In a small camera gimbal, this arm hangs from the pan motor and carries the roll motor, with the camera in front of it.

- Pan motor: axis vertical, 22 mm across. The arm is screwed to its lower face.
- Roll motor: axis horizontal, pointing forward, 32.5 mm below that face. Its back stands 14 mm behind the pan axis.
- Both motors: two M1.6 screws, 7 mm to either side of the axis, and leads through a 4 mm hole in the middle.
- It swings ±27° and must stay within 23 mm of the pan axis at the rear, where the drone's body begins.
- About 110 g hangs on it, centred 28 mm ahead of the pan axis. Allow for a 20 g landing shock.
- Magnesium is not available. 4,000 a year.

Two flat motor faces at right angles call for an angle bracket. One bend in sheet gives it, with no casting tool. I cut it by laser from 2 mm 5052 aluminium, which bends without cracking, and anodise it black.

The strip is 22 mm wide, as wide as the motors, and ends in a round at each of them. Its rear corners sweep a radius of about 19 mm, inside the 23 allowed.

The shock sets the thickness. 110 g at 20 g is 21.6 N, and it acts 43 mm ahead of the upright leg: 0.93 N m. On 22 × 2 mm that is about 63 MPa, a third of yield. At 1 mm it would be four times as much, and the leg would bend for good.

Each end has a 4 mm hole for the leads, with room for a bush against the sheet's edge, and two 1.8 mm screw holes.

The part in FreeCAD (millimetres):

```python
"""Pan arm, placed as in the drone: x forward, z up, the pan axis at x = 104, y = 0 and the pan motor's lower face at z = 63.5."""

import math
import FreeCAD as App
import Part
from FreeCAD import Vector

SIDES = (1, -1)
SKIN = 1.5
CHIN_Z = 64
PAN_X = 104
CAMERA_Z = 31
GIMBAL_D, GIMBAL_H, GIMBAL_PCD = 22, 8, 14  # flat motors
YOKE_T = 2
DAMPER_H = 6
HANGER_Z = CHIN_Z + SKIN + DAMPER_H
ROLL_X = 90  # the roll motor's back


def strip(t, y):
    """The section of a sheet that is bent from the pan motor down to the roll motor, with an inner radius of one thickness."""
    bend_x, bend_z = ROLL_X + t, PAN_Z - 2 * t

    def bend(radius):
        k = radius * math.sqrt(0.5)
        return Part.Arc(
            Vector(bend_x, y, bend_z + radius),
            Vector(bend_x - k, y, bend_z + k),
            Vector(bend_x - radius, y, bend_z),
        ).toShape()

    return Part.Face(Part.Wire([
        Part.makeLine(Vector(PAN_X, y, PAN_Z), Vector(bend_x, y, PAN_Z)),
        bend(2 * t),
        Part.makeLine(Vector(ROLL_X - t, y, bend_z), Vector(ROLL_X - t, y, CAMERA_Z)),
        Part.makeLine(Vector(ROLL_X - t, y, CAMERA_Z), Vector(ROLL_X, y, CAMERA_Z)),
        Part.makeLine(Vector(ROLL_X, y, CAMERA_Z), Vector(ROLL_X, y, bend_z)),
        bend(t),
        Part.makeLine(Vector(bend_x, y, PAN_Z - t), Vector(PAN_X, y, PAN_Z - t)),
        Part.makeLine(Vector(PAN_X, y, PAN_Z - t), Vector(PAN_X, y, PAN_Z)),
    ]))


GIMBAL_SCREWS = [Vector(0, s * GIMBAL_PCD / 2, 0) for s in SIDES]
PAN_Z = HANGER_Z - GIMBAL_H
PAN_MOTOR, ROLL_MOTOR = Vector(PAN_X, 0, PAN_Z), Vector(ROLL_X, 0, CAMERA_Z)
DOWN, FORWARD = Vector(0, 0, -1), Vector(1, 0, 0)


def motor_holes(place, axis):
    return [Part.makeCylinder(d / 2, 6, place + p - axis * 3, axis)
            for p, d in [(Vector(0, 0, 0), 4), *((p, 1.8) for p in GIMBAL_SCREWS)]]


t, r = YOKE_T, GIMBAL_D / 2
arm = strip(t, -r).extrude(Vector(0, 2 * r, 0))
arm = arm.multiFuse([
    Part.makeCylinder(r, t, PAN_MOTOR, DOWN),
    Part.makeCylinder(r, t, ROLL_MOTOR - FORWARD * t, FORWARD),
]).removeSplitter()
arm = arm.cut([*motor_holes(PAN_MOTOR, DOWN), *motor_holes(ROLL_MOTOR, FORWARD)])

result = arm
Part.show(result)
```
